Behind a tracked carrier, a folding step lets one person of 100 kg in muddy boots reach over the load. The tread is welded between two arms, 368 mm apart inside, that swing on a common hinge axis; lowered, its surface lies 11 mm above the axis and ends 226 mm behind it. Folded up, it stands in front of switches centred 158 mm from the axis, a group about 160 mm wide and 40 high that must stay in reach. Its outer edge carries a spring latch on two M4 screws, 30 mm apart, centred 150 mm right of the middle and 5 mm below the axis; 150 a year are built.

The hardest case is a boot on the outer edge, midway between the arms: 981 N × 368 / 4 = 90 Nm. A flat sheet would sag, so both long edges are folded down to a depth of 26 mm. Laser-cut 3 mm S235 is enough. Beside the window, the outer lip and the 35 mm strip next to it have about 525 mm³, which gives 172 MPa against a yield of 235. That counts the load as one point and the ends as free, so the real stress is lower.

The window for the switches is 170 × 66 mm with rounded corners. Twelve slots of 60 × 10 mm, six on each side, let mud fall through and give the boot an edge. The outer lip also has the latch's two 4.5 mm holes. The tread starts 28 mm behind the hinge axis.

The part in OpenSCAD (millimetres):

```openscad
// Step tread.

$fn = 96;
eps = 0.01;

SIDES = [1, -1];
SHEET = 3;
CLEAR_4 = 4.5;
SIDE_T = 6;
PANEL_Z = 328;
STEP_Y = 815;
STEP_Z = 170;
STEP_W = 380;
STEP_L = 226;
STEP_TREAD_UP = 11;
STEP_TREAD_Y0 = 28;
STEP_LIP = 26;
STEP_WINDOW = [170, 66];
LATCH_X = -150;
LATCH_SCREWS = 30;
LATCH_Y = STEP_Y - STEP_TREAD_UP + STEP_LIP - 10;
TREAD_W = STEP_W - 2 * SIDE_T;

low = STEP_TREAD_UP - STEP_LIP;

// A block from y0 to y1 and from low to top, with its two upper corners rounded.
module round_top(y0, y1, low, top, r) {
    hull() {
        translate([y0, low]) square([y1 - y0, eps]);
        for (y = [y0 + r, y1 - r])
            translate([y, top - r]) circle(r);
    }
}

// The section of the folded sheet; the inside radius is one thickness.
module folded() {
    difference() {
        round_top(STEP_TREAD_Y0, STEP_L, low, STEP_TREAD_UP, 2 * SHEET);
        round_top(STEP_TREAD_Y0 + SHEET, STEP_L - SHEET, low - 1, STEP_TREAD_UP - SHEET, SHEET);
    }
}

module rounded_rectangle(size, r) {
    offset(r) square([size[0] - 2 * r, size[1] - 2 * r], center = true);
}

module slot(length, width) {
    hull()
        for (s = SIDES)
            translate([s * (length - width) / 2, 0]) circle(d = width);
}

difference() {
    rotate([90, 0, 90])
        linear_extrude(TREAD_W, center = true) folded();

    translate([0, 0, STEP_TREAD_UP - SHEET - eps])
        linear_extrude(SHEET + 2 * eps) {
            translate([0, PANEL_Z - STEP_Z])
                rounded_rectangle(STEP_WINDOW, 12);
            for (s = SIDES, i = [0 : 5])
                translate([s * 135, (STEP_TREAD_Y0 + STEP_L) / 2 + (i - 2.5) * 30])
                    slot(60, 10);
        }

    for (s = SIDES)
        translate([LATCH_X + s * LATCH_SCREWS / 2, STEP_L + eps, STEP_Y - LATCH_Y])
            rotate([90, 0, 0])
                cylinder(h = SHEET + 2 * eps, d = CLEAR_4);
}
```
